- Carries the computer inside a delivery robot's body. The computer is fixed from below and must come out together with its support.
- Computer: 116 × 112 mm, 480 g, with M4 threads on a 75 × 75 mm square (VESA 75), centred on the support.
- Below: four hexagon standoffs, 15 mm high and 7 mm across flats, with M4 threads, at ±68 and ±55 mm from the same centre.
- Knocks at door sills: allow 25 N.
- Dry, and warm from a 15 W computer.
- 15 a year.

Both hole patterns lie in one plane, so a flat plate is all that is needed. It is laser-cut from 2 mm aluminium 5052-H32, with no bends and no tool, and tumbled to take off the burr.

The plate measures 152 × 126 mm. That puts its edges 8 mm outside the standoffs' centres, and 8 mm corners follow them. All eight holes are 4.5 mm, clear for M4. The computer's screws enter from below, where the standoffs leave 15 mm for their heads. The standoffs stand outside the computer's 116 mm width, so a driver reaches their screws from above with the computer in place.

A 56 mm window opens the middle. The longer span, 136 mm between standoffs, is the worse one, and there 70 mm of width remains beside the window: 25 N × 136 / 4 = 850 N mm on 47 mm³ gives 18 MPa, far below what the alloy bears.

CAD program (FreeCAD, mm):

```python
"""Shelf."""

import FreeCAD as App
import Part
from FreeCAD import Vector

STANDOFFS = (68, 55)
SHELF = (152, 126, 2)
SHELF_R = 8
SHELF_WINDOW = 56
VESA = 75
CLEAR_M4 = 4.5


def four(x, y):
    return [(a * x, b * y) for a in (1, -1) for b in (1, -1)]


def rods(d, z0, z1, places=((0, 0),)):
    return [Part.makeCylinder(d / 2, z1 - z0, Vector(x, y, z0)) for x, y in places]


def slab(width, length, radius, z0, z1):
    box = Part.makeBox(width, length, z1 - z0, Vector(-width / 2, -length / 2, z0))
    upright = [e for e in box.Edges if e.BoundBox.ZLength > (z1 - z0) / 2]
    return box.makeFillet(radius, upright)


shelf = slab(SHELF[0], SHELF[1], SHELF_R, 0, SHELF[2])
holes = rods(CLEAR_M4, 0, SHELF[2], four(*STANDOFFS))
holes += rods(CLEAR_M4, 0, SHELF[2], four(VESA / 2, VESA / 2))  # VESA 75
holes += rods(SHELF_WINDOW, 0, SHELF[2])

result = shelf.cut(holes)
Part.show(result)
```
